Belts get warm, and fitters want to see them without taking the guard off. The guard's front sheet therefore has a window in front of a 340 mm pulley, and this part fills it.

From the pulley's centre, along and across the guard in mm, the window's corners are (-157, ±58), (-70, ±145) and (112, ±135).

- The guard's edge is at -190; a raised pan starts at 174.
- Fine wire cloth with 5 mm openings is fixed behind and keeps fingers out. The part must shield that cloth from knocks by trolleys and elbows.
- At least 60% open.
- Fixed to the outside of the guard's 2 mm steel sheet, for good.
- 40 a year.

Expanded metal would need a separate frame, and its cut ends are sharp. One flat sheet of 2 mm DC01, laser-cut, gives mesh and frame together, and welds to the guard without a change of thickness.

The openings are diamonds of 20 x 40 mm, spaced 24 and 48 mm in staggered rows. That leaves 69% open and webs about 3.6 mm wide, more than the sheet's thickness, so they cut cleanly. Diamonds cut off to small scraps at the window's edge are left solid.

A plain border of 20 mm overlaps the guard all round for the weld. It ends at -177 and 132 mm, clear of the edge and the pan. The mesh alone would let a finger through; that is the cloth's task.

The model, in CadQuery:

```python
"""Head mesh."""

import cadquery as cq

sheet_t = 2
head_window = [(-157, 58), (-157, -58), (-70, -145), (112, -135), (112, 135), (-70, 145)]
mesh_pitch, mesh_hole, mesh_border = (48, 24), (40, 20), 20
window = head_window
upright = True

(a, b), (w, h) = (mesh_pitch[::-1], mesh_hole[::-1]) if upright else (mesh_pitch, mesh_hole)
opening = cq.Workplane("XY").polyline(window).close().extrude(sheet_t)
box = opening.val().BoundingBox()
centres = [
    (box.xmin + a * i / 2, box.ymin + b * j / 2)
    for i in range(int(2 * box.xlen / a) + 2)
    for j in range(i % 2, int(2 * box.ylen / b) + 2, 2)
]
diamond = (
    cq.Workplane("XY")
    .polyline([(-w / 2, 0), (0, -h / 2), (w / 2, 0), (0, h / 2)])
    .close()
    .extrude(sheet_t)
    .val()
)
cells = cq.Workplane("XY").pushPoints(centres).eachpoint(lambda loc: diamond.moved(loc))
solid_part = max(opening.cut(cells).solids().vals(), key=lambda s: s.Volume())
cells = [s for s in opening.cut(solid_part).solids().vals() if s.Volume() > w * h / 6 * sheet_t]

result = (
    cq.Workplane("XY")
    .polyline(window)
    .close()
    .offset2D(mesh_border, "intersection")
    .extrude(sheet_t)
    .cut(cq.Workplane("XY").newObject(cells))
)
```
